- Silver ear on the right side of a toy robot's head, covering part of the joint between face and rear shell.
- Datum: where the head's nod and tilt axes cross.
- The head is 31 mm from its middle to its side here, and curved. Face and rear shell meet in the crosswise plane through the datum.
- In that joint is a 9.2 mm round hole, half in each shell, 9.5 mm above the datum.
- The helmet bulges out over the face from 24 mm up and must not be rubbed.
- A dark disc, 17.6 mm across and 1 mm thick at its rim, sits in the ear's outer face.
- No part may stand more than 43 mm from the head's middle.
- Knocked and held by children. It is fitted last, from the side, with no visible screw. 30,000 a year.

A painted ABS moulding suits a light trim piece that needs an even silver finish. The ear is a faceted pod, hollow with 1.3 mm walls, so its thick-looking body does not sink.

A 9 mm spigot enters the hole in the joint. It has 0.1 mm to spare all round and so sets the ear in height and depth to within 0.1 mm, while adhesive to the rear shell holds it without a screw. Being round, it does not set the ear's angle: a turn of about 1° moves the plate's tip, 24 mm away, by 0.4 mm and can use up its gap to the helmet. The ear is therefore stuck on in a fixture, which holds the head by face and rear shell and has a nest for the pod and the plate's tip. The nest slides up and down, and is pressed down until the spigot rests on the bottom of its hole, so the spigot's play can only widen the gap. It keeps the angle to within 0.2°, which is 0.08 mm at the tip, so the 0.1 mm gap stays open. The spigot is bored to 6.8 mm to keep its wall near 1.1 mm.

From the pod a thin plate reaches forward and up over the side of the face. It follows the head at 0.2 mm and stays 0.1 mm off the helmet's bulge.

The outer face leans 5° and has a round seat, 1.1 mm deep, for the dark disc. The seat's mouth is chamfered.

CAD program (CadQuery, mm):

```python
"""Right ear."""

import math
import cadquery as cq

DRAFT = 0.6
VESTIGE = 0.1  # room for what is left of a gate


def sin(angle):
    return math.sin(math.radians(angle))


def cos(angle):
    return math.cos(math.radians(angle))


def tan(angle):
    return math.tan(math.radians(angle))


def post(d, start, end, on, at=(0, 0), draft=DRAFT):
    """A round post, d across at its start, that narrows by its draft toward its end."""
    height = end - start
    return cq.Solid.makeCone(d / 2, d / 2 - height * tan(draft), height, on.toWorldCoords((*at, start)), on.zDir)


def outline(corners, z=0.0, inset=0.0):
    """A closed wire through corners (x, y, radius), listed counter-clockwise, with every side moved in by inset."""
    spots, edges, ends = [cq.Vector(x, y, z) for x, y, _ in corners], [], []
    for k, spot in enumerate(spots):
        before, after = (spot - spots[k - 1]).normalized(), (spots[(k + 1) % len(spots)] - spot).normalized()
        turn = math.atan2(before.cross(after).z, before.dot(after))
        inward, hand = cq.Vector(-before.y - after.y, before.x + after.x, 0).normalized(), math.copysign(1, turn)
        spot = spot + inward * (inset / math.cos(turn / 2))
        radius = max(corners[k][2] - hand * inset, 0.15)
        leg, rise = radius * math.tan(abs(turn) / 2), radius * (1 / math.cos(turn / 2) - 1)
        ends.append((spot - before * leg, spot + inward * (hand * rise), spot + after * leg))
    for (start, middle, end), following in zip(ends, ends[1:] + ends[:1]):
        edges.append(cq.Edge.makeThreePointArc(start, middle, end))
        edges.append(cq.Edge.makeLine(end, following[0]))
    return cq.Wire.assembleEdges(edges)


def prism(corners, start, end, on):
    """An outline drawn from start to end."""
    return cq.Solid.extrudeLinear(outline(corners, start), [], cq.Vector(0, 0, end - start)).moved(on.location)


def spaced(points, count):
    """count points at even steps along a run of points, each a list whose first three numbers give its place."""
    run = [0]
    for a, b in zip(points, points[1:]):
        run.append(run[-1] + math.dist(a[:3], b[:3]))
    found = []
    for k in range(count):
        s = run[-1] * k / (count - 1)
        i = min(sum(r <= s for r in run), len(run) - 1)
        share = (s - run[i - 1]) / (run[i] - run[i - 1])
        found.append([a + (b - a) * share for a, b in zip(points[i - 1], points[i])])
    return found


def half_round(fullness, count):
    """Half of a unit outline from +x to -x; a fullness of 2 is a circle, 6 nearly a square."""
    points = []
    for a in range(181):
        x, y = cos(a), sin(a)
        size = (abs(x) ** fullness + abs(y) ** fullness) ** (1 / fullness)
        points.append([x / size, y / size, 0])
    return spaced(points, count)


def skin(rows, side, inside=0.0, taper=1.0):
    """A smooth solid along z, guided by rows (z, x0, x1, y0, y1, fullness in front, fullness behind if it differs), with its surface moved in by inside.
    side -1 or 1 gives the half on that side of y = 0, which narrows by taper as its draft."""
    levels, steps, past = 26, 25, 0.6
    for _ in range(4):
        rows = [rows[0], *([a + (b - a) * t for a, b in zip(p, q)] for p, q in zip(rows, rows[1:]) for t in (0.25, 0.75)), rows[-1]]
    rings = []
    for z, x0, x1, y0, y1, *fullness in rows[:-1:2] + rows[-1:]:
        arc, x, half = half_round(round(fullness[-1 if side > 0 else 0], 2), steps), (x0 + x1) / 2, (x1 - x0) / 2
        depth = (y1 if side > 0 else -y0) + past
        rings.append([cq.Vector(x + side * half * u, side * (depth * v - past), z) for u, v, _ in arc])
    low, high, meridians = rows[0][0] + inside, rows[-1][0] - inside, []
    for j in range(steps):
        before, after = max(j - 1, 0), min(j + 1, steps - 1)
        line = []
        for i, ring in enumerate(rings):
            outward = (ring[after] - ring[before]).cross(rings[min(i + 1, len(rings) - 1)][j] - rings[max(i - 1, 0)][j]).normalized()
            line.append(list((ring[j] - outward * inside).toTuple()))
        first = max([0, *(i for i, p in enumerate(line) if p[2] <= low)])
        last = min([len(line) - 1, *(i for i, p in enumerate(line) if p[2] >= high)])
        line = line[first:last + 1]
        for end, near, level in ((0, 1, low), (-1, -2, high)):
            share = min((level - line[near][2]) / (line[end][2] - line[near][2]), 1)
            line[end] = [*(b + (a - b) * max(share, 0.01) for a, b in zip(line[end][:2], line[near][:2])), level]
        meridians.append(spaced(line, levels))
    middle, height, width = (rows[0][0] + rows[-1][0]) / 2, (rows[-1][0] - rows[0][0]) / 2 - inside, max(r[2] - r[1] for r in rows) / 2
    wires = []
    for ring in zip(*meridians):
        ring = [(x, -side * past if k in (0, steps - 1) else y, z) for k, (x, y, z) in enumerate(ring)]
        ring = [cq.Vector(x * (1 - side * y * tan(taper) / width), y, z - side * y * tan(taper) * ((z - middle) / height) ** 9) for x, y, z in ring]
        wires.append(cq.Wire.assembleEdges([cq.Edge.makeSpline(ring, parameters=list(range(steps))), cq.Edge.makeLine(ring[-1], ring[0])]))
    beyond = cq.Solid.makeBox(400, 5, 400, cq.Vector(-200, min(0, -side * 5), -200))
    return cq.Solid.makeLoft(wires).cut(beyond).Solids()[0]


def centred(*rows):
    """Rows (z, half width, front, rear, fullness) of a body that is the same left and right."""
    return tuple((z, -half, half, -front, *rest) for z, half, front, *rest in rows)


SKULL = centred((-17, 12, 14, 13, 2.3, 2.3), (-16.6, 18, 22.5, 20, 2.3, 2.3), (-13.2, 24.5, 29.5, 26.5, 2.3, 2.3), (-7, 29, 33.5, 32, 2.4, 2.3), (1, 30.5, 33.6, 36.5, 2.6, 2.3), (11, 31, 32, 38.5, 2.7, 2.3),
                (24, 31.5, 32, 37.5, 2.6, 2.3), (33, 30, 30, 34, 2.4, 2.3), (41, 25.5, 24.5, 28, 2.3, 2.3), (47, 18.5, 16.5, 20, 2.2, 2.2), (50.3, 9, 7.5, 10, 2.1, 2.1), (50.8, 2.5, 2, 2.5, 2, 2))
FRINGE = centred((24, 23, 29, 20, 2.6, 2), (28.5, 27.5, 34, 22, 2.9, 2), (33, 31, 33.3, 24, 2.9, 2), (38, 32, 30, 24, 2.6, 2), (40.5, 31, 28, 23, 2.6, 2), (45, 26.5, 22, 19, 2.6, 2), (48.5, 21, 15, 13, 2.6, 2), (49.5, 12, 9, 8, 2.6, 2))
SIDE = cq.Plane.named("YZ")
EAR_Y, EAR_Z, EAR_X, EAR_LEAN = 3, 9.5, 38.9, 5
EAR = cq.Plane((EAR_X, EAR_Y, EAR_Z), (0, 1, 0), (cos(EAR_LEAN), 0, -sin(EAR_LEAN)))
EAR_TRIM = [(-8, -9.5, 8), (-0.6, -7.5, 1), (-0.6, 27, 1.5), (-9, 32, 1.5), (-17, 27, 1.5), (-14, 20.5, 3), (-18.5, 13, 6), (-17.5, -2, 12)]
EAR_POD = [(-7, -15.5, 13), (9.5, -14.5, 13), (17, 0, 14), (8.5, 16.3, 13), (-7, 16.3, 11), (-16.5, 5, 5), (-15, -6, 12)]
EAR_INSERT_R, EAR_SPIGOT = 8.8, 9.0


def ear_pod(inside=0.0):
    top = [(x * 0.62, y * 0.62, r * 0.62) for x, y, r in EAR_POD]
    levels = [outline(EAR_POD, -13, inside - 1.0), outline(EAR_POD, -2.9 - inside * 0.7, inside + 0.3), outline(top, -inside, inside * 0.4)]
    return cq.Solid.makeLoft(levels, True).moved(EAR.location)


def make_left_ear():
    seat = cq.Workplane(EAR).workplane(offset=-2.1).circle(EAR_INSERT_R + 0.9).extrude(1.4).intersect(ear_pod(0.5))
    # round, so a fixture sets the ear's angle while it is stuck on
    spigot = (
        cq.Workplane(EAR).workplane(offset=-20).circle(20).extrude(18.5)
        .intersect(post(EAR_SPIGOT, 29.4, 40, SIDE, (0, EAR_Z), -DRAFT))
    )
    return (
        cq.Workplane(obj=skin(SKULL, -1, -1.4))
        .intersect(prism(EAR_TRIM, 18, 40, SIDE))
        .union(ear_pod())
        .cut(ear_pod(1.3))
        .union(seat)
        .cut(skin(SKULL, 1, -VESTIGE))
        .cut(skin(SKULL, -1, -0.2))
        .union(spigot)
        .cut(post(2 * (EAR_INSERT_R + VESTIGE), -1.1, 1, EAR, draft=-EAR_LEAN - 1))
        .cut(post(EAR_SPIGOT - 2.2, 29, 40, SIDE, (0, EAR_Z), -DRAFT))
        .cut(post(2 * EAR_INSERT_R, -0.6, 1, EAR, draft=-55))
        .cut(skin(FRINGE, -1, -0.1))
    )


piece = make_left_ear()

result = piece.mirror("YZ")
```
